On the front of a suitcase lid, this fitting catches the wire loop of a toggle catch and holds the lid shut while the case is carried. The loop is 2 mm wire with a bow of 8 mm radius on its centre line; latched, the bow's centre line rises to 5.4 mm above the lid's lower edge, and the loop pulls down with an estimated 90 N. Two 3 mm rivets hold the fitting to the wooden wall, 10 mm either side of its centre and 9.5 mm above that edge, and nothing may hang below the edge. The loop must drop on and lift off by hand, indoors, and 20,000 fittings are needed a year.

One blank of 0.91 mm DC01 makes both plate and hook, so there is nothing to join.

The plate is 29 by 13 mm, with its lower edge 2 mm above the lid's. Two 1.5 mm slits free a tongue 7.5 mm wide and run 1.25 mm past the start of the bend, so that the bend doesn't tear the plate. The tongue is curled outward through 150 degrees at 1.3 mm inside radius, which seats the 2 mm wire, and its tip leans out 30 degrees to let the loop in. The bow curves down about 0.9 mm at the tongue's edges, so the trough is set lower than the top of the bow.

At 90 N the tongue's root bends at roughly 90 × 1.76 / 1.04 = 150 MPa. That is close to yield for soft strip, so the hook needs a pull test.

The part in CadQuery (millimetres):

```python
"""Keeper."""

import math
import cadquery as cq


def pair(x, y, about=(0, 0)):
    return [(about[0] + side * x, about[1] + y) for side in (-1, 1)]


THIN = 0.91
RIVET_HOLE = 3.2
HEIGHT = 120
CATCH_Z = 107
CATCH_THROW = 8
LOOP_L = 27
KEEPER_RIVETS, HOOK_R, LATCHED_GAP = pair(10, 9.5), 1.3, 0.6  # latched, rubber buffers hold the lid 0.6 off the case

root, hook = CATCH_Z - CATCH_THROW + LOOP_L - HEIGHT - LATCHED_GAP - 0.8, 7.5


def curled(radius, angle, run=0):
    """A (y, z) point of the hook: round the bend by angle, then straight on by run."""
    a = math.radians(angle)
    return (
        root - radius * math.sin(a) - run * math.cos(a),
        THIN + HOOK_R - radius * math.cos(a) + run * math.sin(a),
    )


blank = (
    cq.Sketch()
    .push([(0, 8.5)])
    .rect(29, 13)
    .reset()
    .vertices()
    .fillet(3.5)
    .reset()
    .push([(0, 27)])  # waist
    .circle(14, mode="s")
    .reset()
    .push(pair(hook / 2 + 0.75, (root + 0.5) / 2))
    .slot(root + 0.5, 1.5, 90, mode="s")
    .reset()
    .push([(0, root / 2)])
    .rect(hook, root, mode="s")
    .reset()
    .push(KEEPER_RIVETS)
    .circle(RIVET_HOLE / 2, mode="s")
    .reset()
)
plate = cq.Workplane("XY").placeSketch(blank).extrude(THIN)

outer = HOOK_R + THIN
curl = (
    cq.Workplane("YZ")
    .moveTo(*curled(outer, 0))
    .threePointArc(curled(outer, 75), curled(outer, 150))
    .lineTo(*curled(outer, 150, 2.5))
    .lineTo(*curled(HOOK_R, 150, 2.5))
    .lineTo(*curled(HOOK_R, 150))
    .threePointArc(curled(HOOK_R, 75), curled(HOOK_R, 0))
    .close()
    .extrude(hook / 2, both=True)
)

result = plate.union(curl)
```
